Two wheels on parallel axes 104 mm apart throw a 50 mm felt-covered ball, often wet, and this is the tyre that grips it; the ball should be squeezed by about 6 mm, which presses on each tyre with some 50 N. It sits on a glass-filled nylon hub 50 mm across and 20 mm wide, whose twelve T-shaped keys reach out to 27.6 mm from the axis and are 5.4 mm wide at their heads, and it turns at up to 6,500 rpm in a housing of 32.9 mm inside radius. A year's production takes 100,000.

A squeeze of 6 mm leaves a gap of 44 mm, so on axes 104 mm apart the tread is 60 mm across at its middle. The tyres meet the ball at 19° from the line between the axes, and need a friction of tan 19° = 0.34 to draw it in by themselves. That asks for a soft, grippy tread. I choose TPE, injected over the hub so that it flows under the keys, which then hold it against swelling at speed.

The tread is hollow by 1.2 mm over its 20 mm width, which centres the ball. Its edges reach 31.2 mm radius, 1.7 mm inside the housing.

Twenty-four V-grooves cross it, 1 mm deep at the middle, and give water and grit somewhere to go. Their roots lie between the keys, so 2.4 mm of TPE covers the middle of each key and about 1.6 mm its corners. The hollow is an undercut for a plain two-part mould, so four slides form the tread.

The part in FreeCAD (millimetres):

```python
"""Tyre."""

import math
import FreeCAD as App
import Part
from FreeCAD import Vector

WHEEL_D = 60
TYRE_W, TYRE_HOLLOW, TEETH, TOOTH_ROOT, HUB_D, HUB_KEYS = 20, 1.2, 24, 29, 50, 12
ORIGIN, Z_AXIS = Vector(0, 0, 0), Vector(0, 0, 1)


def tan(degrees):
    return math.tan(math.radians(degrees))


def block(length, width, start, end, draft=0.6):
    """A block of that length and width at height start that narrows by its draft toward height end."""
    less, ends = abs(end - start) * tan(draft), []
    for z, off in ((start, 0), (end, less)):
        x, y = length / 2 - off, width / 2 - off
        ends.append(Part.makePolygon([Vector(-x, -y, z), Vector(x, -y, z), Vector(x, y, z), Vector(-x, y, z), Vector(-x, -y, z)]))
    return Part.makeLoft(ends, True, True)


def polar(shape, radius, count, start=0):
    """Copies of the shape, moved out to the radius and spread evenly about the z axis."""
    moved = shape.translated(Vector(radius, 0, 0))
    return [moved.rotated(ORIGIN, Z_AXIS, start + i * 360 / count) for i in range(count)]


def make_keys():
    r, half = HUB_D / 2, TYRE_W / 2
    keys = []
    for side in (1, -1):
        keys += polar(block(3.4, 1.8, 0, side * (half - 2)), r, HUB_KEYS)
        keys += polar(block(1.3, 5.4, 0, side * (half - 2)), r + 1.9, HUB_KEYS)  # T-shaped keys, so that the tyre can't swell off at speed
    return keys


def make_tyre():
    r, half, hub_r = WHEEL_D / 2, TYRE_W / 2, HUB_D / 2
    tread = Part.Arc(Vector(r + TYRE_HOLLOW, 0, -half), Vector(r, 0, 0), Vector(r + TYRE_HOLLOW, 0, half)).toShape()
    inside = Part.makePolygon([
        Vector(r + TYRE_HOLLOW, 0, half),
        Vector(hub_r - 0.15, 0, half),
        Vector(hub_r, 0, 0),
        Vector(hub_r - 0.15, 0, -half),
        Vector(r + TYRE_HOLLOW, 0, -half),
    ])
    profile = Part.Face(Part.Wire([tread] + inside.Edges))
    profile.rotate(ORIGIN, Z_AXIS, 180 / TEETH)  # the seam falls in a gap between the teeth
    tyre = profile.revolve(ORIGIN, Z_AXIS, 360)

    gap = Part.Face(Part.makePolygon([
        Vector(0, 0, -half),
        Vector(2.6, -2.6 * tan(52), -half),
        Vector(2.6, 2.6 * tan(52), -half),
        Vector(0, 0, -half),
    ])).extrude(Vector(0, 0, TYRE_W))
    tyre = tyre.cut(polar(gap, TOOTH_ROOT, TEETH, 180 / TEETH))
    return tyre.cut(make_keys()).removeSplitter()


result = make_tyre()
Part.show(result)
```
